The optical sensor of a motor's encoder needs a carrier that places its board true to the shaft and insulates it from the metal behind; 60,000 a year. The carrier rests on a flat metal floor, the datum, inside a 30 H8 register, and angles are seen from the shaft's output end. The floor has M2 threads at radius 12.8 mm (10°, 100°, 170°, 270°) and a locating hole, 2 mm wide and 1.5 mm deep, at radius 9.8 mm (55°). The sensor board, 0.8 mm thick, is glued to the carrier and must lie 2 mm above the floor; it has 1.5 mm holes at radius 7.4 mm (212°, 328°), and solder joints stand out 0.7 mm below it in rows of five and six at radius 11.8 mm (316°, 224°), pitch 1.27 mm. An 8 mm hub turns in the middle. A ring-shaped cover for the optics stands on top and must be clocked at 55°, near the rim. Temperatures reach about 95 °C, and forces are slight.

What counts here is position at 95 °C, not strength. PPS-GF40 hardly creeps or swells, and injection moulding puts every locating feature into one piece.

It is a disc 2 mm thick and 29.85 mm across, which leaves 0.075 mm all round in the register. A dowel of 1.85 mm, 1.2 mm long with a chamfered end, sets its angle in the floor's hole. Four holes of 2.2 mm pass the screws.

On the upper face, two pegs of 1.4 mm locate the sensor board and end flush with it at 0.8 mm. Two slots 2 mm wide run right through under the solder joints, so the board lies flat and no joint touches plastic. A key 2 mm wide and 1.5 mm high near the rim clocks the ring above.

The 9.4 mm bore clears the turning hub by 0.7 mm. A flat on the rim, 14 mm from the centre, keeps what is left of the gate out of the register.

CAD program (CadQuery, mm):

```python
"""Encoder base. z = 0 lies on the floor and z points away from the shaft's output end, so the angles are mirrored in x.

The register centres it and its dowel clocks it. The screws at 100 and 270 degrees hold it alone; the other two come
through the cover above.
"""

import math
import cadquery as cq

LEAD_IN = 0.3
M2_CLEAR = 2.2
ENCODER_D, ENCODER_PLAY = 30, 0.15
ENCODER_SCREW_R, ENCODER_SCREW_ANGLES, BASE_SCREW_ANGLES = 12.8, (10, 170), (100, 270)
DOWEL = (9.8, 55)
BASE_THICK, BASE_BORE, GATE_FLAT, GATE_ANGLE, JOINT_ROOM = 2, 9.4, 14, 135, 2
DOWEL_D, DOWEL_LENGTH = 1.85, 1.2
BASE_KEY, BASE_KEY_ANGLE = (1.1, 2, 1.5), 55  # clocks the ring-shaped cover: thickness, width, height
DETECTOR_THICK = 0.8
DETECTOR_PEGS, DETECTOR_PEG_D = [(7.4, 212), (7.4, 328)], 1.5
HOLDER_DRAFT = 0.7
HOLDER_RIM_R, GUIDE_PLAY = 14.35, 0.1
HEADER_R = 11.8
HEADER_ANGLES = (316, 224)
HEADER_WAYS = (5, 6)
HEADER_PITCH = 1.27


def polar(radius, angle):
    return radius * math.cos(math.radians(angle)), radius * math.sin(math.radians(angle))


ENCODER_SCREW_PLACES = [polar(ENCODER_SCREW_R, a) for a in ENCODER_SCREW_ANGLES]
BASE_SCREW_PLACES = [polar(ENCODER_SCREW_R, a) for a in BASE_SCREW_ANGLES]
PEG_PLACES = [polar(*peg) for peg in DETECTOR_PEGS]


def behind(points):
    """Places on the motor's axes as a piece sees them whose z points to the rear."""
    return [(-x, y) for x, y in points]


def spokes(radius, angles, rear=False):
    """Places on a circle, each with its x pointing outward; rear is for a piece whose z points to the rear."""
    return [
        cq.Plane(cq.Location((*polar(radius, a), 0), (0, 0, a)))
        for a in (180 - a if rear else a for a in angles)
    ]


base = cq.Workplane("XY").circle((ENCODER_D - ENCODER_PLAY) / 2).circle(BASE_BORE / 2).extrude(BASE_THICK)

# room for what is left of the gate
gate = spokes(GATE_FLAT, [GATE_ANGLE], rear=True)[0]
base = base.cut(cq.Workplane(gate).box(ENCODER_D, ENCODER_D, BASE_THICK, centered=(False, True, False)))

for place, ways in zip(spokes(HEADER_R, HEADER_ANGLES, rear=True), HEADER_WAYS):  # for the headers' solder joints
    base = base.cut(
        cq.Workplane(place).slot2D((ways - 1) * HEADER_PITCH + JOINT_ROOM, JOINT_ROOM, 90).extrude(BASE_THICK)
    )

base = base.cut(
    cq.Workplane("XY")
    .pushPoints(behind(ENCODER_SCREW_PLACES + BASE_SCREW_PLACES))
    .circle(M2_CLEAR / 2)
    .extrude(BASE_THICK)
)

base = base.union(
    cq.Workplane("XY")
    .workplane(offset=BASE_THICK)
    .pushPoints(behind(PEG_PLACES))
    .circle((DETECTOR_PEG_D - GUIDE_PLAY) / 2)
    .extrude(DETECTOR_THICK)
)

key = spokes(HOLDER_RIM_R, [BASE_KEY_ANGLE], rear=True)[0]
base = base.union(
    cq.Workplane(key)
    .workplane(offset=BASE_THICK)
    .placeSketch(cq.Sketch().rect(*BASE_KEY[:2]).vertices().fillet(LEAD_IN))
    .extrude(BASE_KEY[2], taper=4 * HOLDER_DRAFT)
)

base = base.union(
    cq.Workplane("XY").pushPoints(behind([polar(*DOWEL)])).circle(DOWEL_D / 2).extrude(-DOWEL_LENGTH)
)
base = base.faces("<Z").edges().chamfer(LEAD_IN)

result = base
```
